Each of a quadcopter's four arms folds by hand through 115° on a fixed steel sleeve, 6.96 mm in diameter, and needs a bearing in its root. The arm is 7 mm phenolic laminate, and its hole can be sized to suit. A nylon washer, 7.2 mm inside and 14 outside, lies on each face of the arm. When the aircraft is open, a clamp squeezes washers and arm with 370 N, and that force must reach the laminate. A skidding landing pushes the arm lengthwise against the sleeve with about 50 N, and a flat one tips it with 14.5 N·m, which washers and bearing share. The joint sees outdoor dust and gets no regular oiling. That makes 8,000 bearings a year.

Steel turning straight in laminate would wear the layers at the hole's edge, so the arm gets a bush of phosphor bronze, which runs on steel with little lubrication. The lengthwise push is slight: 50 N over 7 x 6.8 mm is about 1 MPa. How much of the tipping reaches the bush needs a test.

The bore is reamed to 7.00 mm, 0.04 mm over the sleeve, so the arm swings freely without much rattle. Outside it measures 8.95 mm, for a 9 mm hole with a thin film of adhesive. The wall is then about 1 mm, and little laminate is lost.

Length matters most. At 6.8 mm the bush sits 0.1 mm below each face of the arm, so the clamp squeezes laminate and not bronze. Outer edges are chamfered 0.3 mm to enter the hole. It is turned from 10 mm bar.

The model, in FreeCAD:

```python
"""Arm bush."""

import FreeCAD as App
import Part
from FreeCAD import Vector

PIVOT_D = 7
BUSH_D = 9
BUSH_L = 6.8
BUSH_PLAY = 0.05


def tube(outer, bore, length, edge=0.3):
    body = Part.makeCylinder(outer / 2, length)
    rims = [e for e in body.Edges if isinstance(e.Curve, Part.Circle)]
    body = body.makeChamfer(edge, rims)
    return body.cut(Part.makeCylinder(bore / 2, length + 2, Vector(0, 0, -1)))


result = tube(BUSH_D - BUSH_PLAY, PIVOT_D, BUSH_L)
Part.show(result)
```
